This frame closes the front edge of a robot's stainless cabinet, gives the door's lip seal a flat face and stops the door at 110°. Heights are from the deck: the cabinet's walls, 362 mm apart outside and 1.2 mm thick, its floor at 34 mm and its ceiling at 446 mm are welded to the frame's back; a drip tray's rim lies below at 9 mm, and an upper deck above at 480 mm. The door's two arms pass round one side at 13 to 19 mm and 460.5 to 466.5 mm. When the door is open their teeth press on the frame's back, 25 mm inside that wall's inner face, with 175 N each. It is wiped with disinfectant; 200 are needed a year.

A seal wants one flat face without joints, so the frame is cut in one piece from 5 mm stainless 304 and brushed. Bent strips would put a seam at each corner.

The opening is 359.6 × 412 mm, flush with the walls' inner faces, the floor and the ceiling, so trays meet no step at the frame. Outside it measures 436 × 467 mm, which leaves 38 mm at each side for the seal.

The lower edge ends 3 mm above the drip tray's rim, so water running down the face drops into the tray. The tray is 414 mm wide: it catches all that runs out between the walls, but drops from the frame's outer 11 mm at each side land on the deck beside it. At the top 1 mm is left to the deck.

Two corners on the hinge side are notched for the door's arms, with 1.5 to 2 mm to spare.

The teeth press on the top and bottom bars. At the wall, where they bend most, the notches leave each only 13 mm high: 175 N × 25 mm / (13 × 5² / 6) = 81 MPa, even without help from the floor and ceiling welded behind them. Stainless 304 yields at about 210 MPa.

The part in CadQuery (millimetres):

```python
"""Jamb. The deck from which heights are given lies at z = 232 (LOWER_TOP); x points out through the door."""

import cadquery as cq

GAP = 1
DOOR_Z = 243
DOOR_GAP = 2
DECK_T = 6
LOWER_Z, UPPER_Z = 226, 712
LOWER_TOP = LOWER_Z + DECK_T
POST = 30
POST_Y = 198
COLLAR_H = 12
INOX_T, JAMB_T, RIB_T = 1.2, 5, 6
LINER_Y = POST_Y - POST / 2 - 2
LINER_Z = 253
LINER_TOP = 691
LINER_LIP = 13
JAMB_X, JAMB_Y, MID_Z = 307, 218, (LOWER_TOP + UPPER_Z) / 2
DRIP_T = 2
DRIP_Z = DOOR_Z - DOOR_GAP - DRIP_T
JAMB_Z = (DRIP_Z + DRIP_T + 3, UPPER_Z - GAP)  # its lower edge drips into the tray
SIDES = (-1, 1)

plate = (
    cq.Workplane("YZ", origin=(JAMB_X, 0, sum(JAMB_Z) / 2))
    .rect(2 * JAMB_Y, JAMB_Z[1] - JAMB_Z[0])
    .extrude(JAMB_T)
    .edges("|X")
    .fillet(3)
)
window = (
    cq.Workplane("YZ", origin=(JAMB_X, 0, MID_Z))
    .rect(2 * (LINER_Y - INOX_T), LINER_TOP - LINER_Z - 2 * LINER_LIP)
    .extrude(JAMB_T)
    .edges("|X")
    .fillet(2)
)
notches = (  # for the door's arms
    cq.Workplane("YZ", origin=(JAMB_X, 0, MID_Z))
    .pushPoints([(LINER_Y + 25, s * (UPPER_Z - MID_Z)) for s in SIDES])
    .rect(50, 2 * (COLLAR_H + RIB_T + 3))
    .extrude(JAMB_T)
    .edges("|X")
    .fillet(2)
)

result = plate.cut(window).cut(notches)
```
